Two AAA cells stand side by side in a toy, one of them upside down. Their lower ends must be joined in series. Datum: the front face of the plastic wall ahead of the cells, y towards them, z up from the bay's floor, in mm.
- Cells: axes at x ±7.8, y 6.6. Sprung contacts above press each one down with 0.7 to 2.4 N.
- A negative end may be sunk by 0.5, and is then 4.3 across.
- The wall is 1.4 thick. At each cell it has a slot 4.94 wide and 0.42 high on the floor, through which the part is pushed from the front. In the middle of each slot a notch, 3.15 wide, rises to 1.03 above the floor.
- Behind each slot a ramp begins at y 8.9, over which the cell slides in.
- Ahead of the wall a stop leaves 2.9 of depth.
- Current: 0.46 A at most.
- One per toy, 200,000 a year.

The springs sit at the cells' other ends, so this part only has to conduct and lie flat. Plain steel strip, 0.3 mm thick and nickel plated against rust, is cheap and stamps well.

A bar of 22.6 x 2.4 mm stays ahead of the wall, within the 2.9 mm before the stop. Over the 15.6 mm between the cells its resistance is about 3 milliohm, or 1.4 mV at 0.46 A. Two fingers, 5 mm wide and 8.8 mm long, pass the slots with a light squeeze and end just short of the ramps. Their tips are rounded to 2 mm, so they find the slots.

A flat finger would miss a sunk negative end. Each finger therefore has an embossed pip, 0.6 mm high, under the cell's axis, which reaches 0.1 mm past the 0.5 mm recess. It is 1.6 mm across on top and 2.8 mm at its foot, so it fits the 4.3 mm opening. Its top is 0.9 mm above the floor, so it passes the wall through the slot's notch. Both fingers are alike, so either cell can be the inverted one.

CAD program (build123d, mm):

```python
"""Link contact. Joins the two cells in series."""

from math import radians, tan
from build123d import *

WALL = 1.4
DRAFT = 0.6
CELL_X = 7.8
CELL_Y = 16.2
BAY_Y = 11
BAY_WALL_Y = BAY_Y - WALL
LINK_T = 0.3
FINGER_W, FINGER_L, FINGER_R, LINK_L, LINK_W, LINK_R = 5, 8.8, 2, 22.6, 2.4, 0.5  # the link between the cells' lower ends
PIP_D, PIP_H = 1.6, 0.6  # its pips reach a negative end that is 4.3 across and sunk by 0.5
Z = Vector(0, 0, 1)


def slope(angle):
    return tan(radians(angle))


def pin(start, way, d, length, draft=DRAFT):
    """A round boss or hole, d across at start, that widens by its draft along way."""
    base = Plane(start, z_dir=way)
    return Solid.make_cone(d / 2, d / 2 + length * slope(draft), length, base) if draft else Solid.make_cylinder(d / 2, length, base)


with BuildPart() as link:
    with BuildSketch() as blank:
        Rectangle(LINK_L, LINK_W, align=(Align.CENTER, Align.MAX))
        with Locations((CELL_X, 0), (-CELL_X, 0)):
            Rectangle(FINGER_W, FINGER_L, align=(Align.CENTER, Align.MIN))
        fillet(blank.vertices().group_by(Axis.Y)[-1], FINGER_R)
        fillet(blank.vertices().group_by(Axis.Y)[0], LINK_R)
    extrude(amount=LINK_T)
    for x in (CELL_X, -CELL_X):
        add(pin((x, CELL_Y - BAY_WALL_Y, LINK_T + PIP_H), -Z, PIP_D, PIP_H, 45))
        add(pin((x, CELL_Y - BAY_WALL_Y, PIP_H), -Z, PIP_D, PIP_H, 45), mode=Mode.SUBTRACT)

result = link.part
```
